- Job: carry the battery of an indoor delivery robot under its chassis, and come out with it for exchange.
- Datum: the point midway between the drive wheels; x forward, y left, heights from the floor.
- Chassis: flat underside at 36 mm, with M5 threads at (104, ±52), (52, ±90) and (-238, ±62). Three 9 mm bosses, at (113, 0) and (-252, ±30), stand 3 mm below it.
- Battery: 5 kg, base also at 36 mm, with M5 threads at (55, ±45) and (-155, ±45).
- Room: x from -255 to 130 and y within ±115; behind x = -120 only ±80, because casters swivel there. Nothing, screw heads included, lower than 28 mm.
- Load: three times the battery's weight over bumps.
- Mopped floors below.
- 3,000 a year.

The battery and the chassis meet the plate at the same height, so it can be a flat sheet. I laser-cut it from 2 mm DC01 steel and zinc plate it against mop water.

The worst lever is at the rear, 83 mm from the battery's screws to the chassis screws. Half the battery at three times its weight is 74 N. Taken as a cantilever, 74 × 83 over a section 2 mm thick and 133 mm wide, less its two holes, gives 69 MPa, well within this steel.

The outline is 144 mm wide at the rear, between the casters. Two ears reach out to the screws at y = ±90. A notch 16 mm wide in the front edge clears the front boss, and the rear edge, at x = -246, stops 1.5 mm short of the two rear ones. All ten holes are 5.5 mm. With low screw heads the lowest point is about 31 mm above the floor.

CAD program (FreeCAD, mm):

```python
"""Base plate. x and y run from the point midway between the drive wheels; z = 0 is its underside, 34 mm above the floor."""

import math
import FreeCAD as App
import Part
from FreeCAD import Vector

SIDES = (1, -1)  # left, right
CLEAR = {3: 3.4, 4: 4.5, 5: 5.5, 6: 6.6, 10: 10.5}  # clearance holes by thread size
SHEET = 2
BATTERY_X = -50
BATTERY_SCREWS = [(BATTERY_X + x, y) for x in (-105, 105) for y in (-45, 45)]
PLATE_SCREWS = [(x, s * y) for x, y in ((104, 52), (52, 90), (-238, 62)) for s in SIDES]


def contour(points):
    """A closed wire through (x, y, corner radius)."""
    edges, marks = [], []
    for before, here, after in zip([points[-1], *points], points, [*points[1:], points[0]]):
        p = Vector(*here[:2], 0)
        a = (Vector(*before[:2], 0) - p).normalize()
        b = (Vector(*after[:2], 0) - p).normalize()
        half = math.acos(a.dot(b)) / 2
        reach = here[2] / math.tan(half)
        marks.append((p + a * reach, p + (a + b).normalize() * (here[2] / math.sin(half) - here[2]), p + b * reach))
    for (start, mid, end), following in zip(marks, [*marks[1:], marks[0]]):
        edges.append(Part.Arc(start, mid, end).toShape())
        edges.append(Part.LineSegment(end, following[0]).toShape())
    return Part.Wire(edges)


def blank(outline, diameter, centres):
    """A flat sheet with round holes."""
    sheet = Part.Face(outline).extrude(Vector(0, 0, SHEET))
    holes = [Part.makeCylinder(diameter / 2, SHEET + 2, Vector(x, y, -1)) for x, y in centres]
    return sheet.cut(holes)


def base_plate():
    left = [(104, 8, 4), (116, 8, 3), (116, 64, 8), (70, 64, 6), (64, 100, 8), (38, 100, 8), (32, 72, 6), (-246, 72, 8)]
    return blank(contour(left + [(x, -y, r) for x, y, r in left[::-1]]), CLEAR[5], PLATE_SCREWS + BATTERY_SCREWS)


result = base_plate()
Part.show(result)
```
